- Base for the hose equipment above a robot's elbow.
- Datum: x forward from the elbow axis, y sideways from the forearm axis.
- Stands on two flat cast posts with three M8 threads: (190, −18) and (190, 18) in the front one, (−58, −78) in the rear one.
- Carries a steel channel, 100 mm wide, along y = 120, on top. Channel and hose weigh about 8 kg and see up to 3 g; the hose spring pulls 190 N along x, 116 mm above the top face.
- A hose holder stands on top, with two M6 threads in its foot at (−29, −80) and (−7, −80), open downward.
- A conduit clamp on top needs two M8 fixings at (26, −88) and (86, −88).
- A gauge bracket begins at x = 209; stay behind 208.
- Weight at the elbow costs shoulder torque.
- Spatter, oil mist. 1,000 a year.

All the fixings lie in one plane, so a flat laser-cut plate does the job with no bends. The channel hangs some 100 mm outside the three post screws, and that overhang decides the section. Weight at 3 g gives about 25 N m and the spring about 22. The weight turns the plate about x and the spring about y, and the front post, being nearest, takes most of the bending. If the 62 mm of metal between the inner window and the front edge carried all 47 N m, that would be roughly 72 MPa in 7.94 mm plate, under a third of S235's yield of 235.

The thickness also gives the conduit clamp's M8 threads one full diameter of hold, so no loose nuts are needed above the arm. The holder's M6 screws come up from below through plain holes.

Two long windows, 68 mm wide, take out 2 kg. One lies under the channel and the other near the middle.

The outline just encloses the fixings and cuts the corners between them. It ends at x = 206, short of the gauge bracket, and runs 6 mm past the channel's outer side to leave a ledge for the weld. S235 welds readily and is powder coated together with the channel.

CAD program (CadQuery, mm):

```python
"""Dress plate. z counts up from the forearm axis; the plate's underside lies on the posts at z = 107."""

import cadquery as cq

EDGE_BREAK = 0.3  # on the cut edges that a hand meets, where the piece is too long to be tumbled
CLEARANCE = {6: 6.6, 8: 9}
SIDES = (-1, 1)

CLAMP_PADS = (510, 570)  # pads for a like conduit clamp on the link arm; this plate takes only their pitch, 60
POST_TOP, FRONT_POSTS, REAR_POST = 107, [(190, -18), (190, 18)], (-58, -78)
DRESS_PLATE_T = 7.94
DRESS_Y = 120
CARRIER_HALF = 50
HOLDER_X, HOLDER_Y, HOLDER_PITCH, RETURN_Y = -18, -80, 22, -88  # the hose's fixed end
CLAMP_X = 56
CLAMP_BOLTS = [(CLAMP_X + x - sum(CLAMP_PADS) / 2, RETURN_Y) for x in CLAMP_PADS]
DRESS_BOLTS = [*FRONT_POSTS, REAR_POST]
HOLDER_BOLTS = [(HOLDER_X + s * HOLDER_PITCH / 2, HOLDER_Y) for s in SIDES]
PLATE_FAR, PLATE_NEAR = RETURN_Y - 10, DRESS_Y + CARRIER_HALF + 6

# corners (x, y, radius)
DRESS_PLATE = [(-150, DRESS_Y - CARRIER_HALF - 20, 20), (REAR_POST[0] - 16, PLATE_FAR, 14), (CLAMP_X + 46, PLATE_FAR, 12), (206, -34, 12),
               (206, PLATE_NEAR, 5), (-150, PLATE_NEAR, 5)]

part = (
    cq.Workplane("XY", origin=(0, 0, POST_TOP))
    .polyline([(x, y) for x, y, r in DRESS_PLATE])
    .close()
    .extrude(DRESS_PLATE_T)
)
for x, y, r in DRESS_PLATE:
    corner = cq.selectors.NearestToPointSelector((x, y, POST_TOP + DRESS_PLATE_T / 2))
    part = part.edges("|Z").edges(corner).fillet(r)

# windows
part = (
    part.faces(">Z").workplane(origin=(0, 0, 0))
    .pushPoints([(28, DRESS_Y)]).slot2D(256 + 2 * 34, 2 * 34)
    .cutThruAll()
    .faces(">Z").workplane(origin=(0, 0, 0))
    .pushPoints([(50, 16)]).slot2D(120 + 2 * 34, 2 * 34)
    .cutThruAll()
)

# screw holes stay square
part = part.faces("|Z").edges().chamfer(EDGE_BREAK)

part = (
    part.faces(">Z").workplane(origin=(0, 0, 0))
    .pushPoints(DRESS_BOLTS).hole(CLEARANCE[8])
    .faces(">Z").workplane(origin=(0, 0, 0))
    .pushPoints(HOLDER_BOLTS).hole(CLEARANCE[6])
    .faces(">Z").workplane(origin=(0, 0, 0))
    .pushPoints(CLAMP_BOLTS).hole(8)  # clamp screw threads, M8
)

result = part
```
